Two leaves carry the front door of an oil tank. Each joins the door's sheet to a fixed upright pin. Datum: the pin's axis and the top of the fixed block beneath.

- The pin is 9.9 mm in diameter and stands 35 mm above the block, whose top gives a seat 22 mm wide.
- The door's outer face lies 3 mm behind the axis. Its edge begins 14 mm to the right and is rounded; the face is flat from 19 mm on. The sheet is 2.5 mm thick.
- The door swings 180° and lifts off upward without tools.
- Hanging open, the door weighs 105 N with its centre 454 mm from the axis; the hinges are 189 mm apart.
- Shut, seal and oil push the lower leaf forward with about 330 N.
- Outdoor use is not planned; expect oil mist and drips.
- Two per machine, 400 a year.

Door weight pulls each leaf sideways with 105 x 454 / 189 = 252 N. The leaf is laid out so that this pull runs almost straight: its 7 mm plate lies against the door's face, and its middle is only 0.5 mm off the pin's axis.

The leaf is milled in one piece from S235, so no weld joins eye and plate. The eye is 22 mm round, like the seat below it, and 40 mm high, so the pin ends 5 mm below its top. The 10 mm bore runs right through with 0.1 mm of play, so the door lifts off by hand.

The plate reaches 61 mm from the axis and so has 42 mm on the door's flat face for welding. When the door is shut, the push bends it most where that face begins: 330 x 19 / 327 mm³ = 19 MPa.

Fillets of 8.5 mm blend eye and plate, wide enough for a 16 mm cutter. The rear one ends 16 mm from the axis, before the door's flat face starts.

The part in build123d (millimetres):

```python
"""Hinge leaf."""

from build123d import *

CUT = Mode.SUBTRACT
DOOR_STANDS = 20
HINGE_OUT = 23
KNUCKLE_D = 22
HINGE_PIN_D = 10
HINGE_LEAF_H = 40
HINGE_LEAF_L = 61
HINGE_LEAF_T = 7
BASE = Location()


def block(xs, ys, zs, mode=Mode.ADD):
    with Locations((min(xs), min(ys), min(zs))):
        Box(abs(xs[1] - xs[0]), abs(ys[1] - ys[0]), abs(zs[1] - zs[0]), align=Align.MIN, mode=mode)


def rounds(d, span, places=(BASE,), mode=Mode.ADD):
    """A cylinder over the span along z of each place."""
    with Locations(*places), Locations((0, 0, sum(span) / 2)):
        Cylinder(d / 2, abs(span[1] - span[0]), mode=mode)


def bores(d, span, places=(BASE,)):
    rounds(d, span, places, CUT)


def sharp_edges(part, hollow):
    faces_at = {}
    for face in part.faces():
        for edge in face.edges():
            faces_at.setdefault(edge, []).append(face)
    normals = {edge: [face.normal_at(edge @ 0.5) for face in faces] for edge, faces in faces_at.items() if len(faces) == 2}
    return ShapeList(edge for edge, (a, b) in normals.items() if a.get_angle(b) > 30 and part.is_inside(edge @ 0.5 + (a - b) * 0.1) == hollow)


def inside_corners(casting):
    return sharp_edges(casting, hollow=True)


face = HINGE_OUT - DOOR_STANDS
with BuildPart() as leaf:
    rounds(KNUCKLE_D, (0, HINGE_LEAF_H))
    block((0, HINGE_LEAF_L), (face - HINGE_LEAF_T, face), (0, HINGE_LEAF_H))
    fillet(inside_corners(leaf.part), 8.5)
    bores(HINGE_PIN_D, (0, HINGE_LEAF_H))

result = leaf.part
```
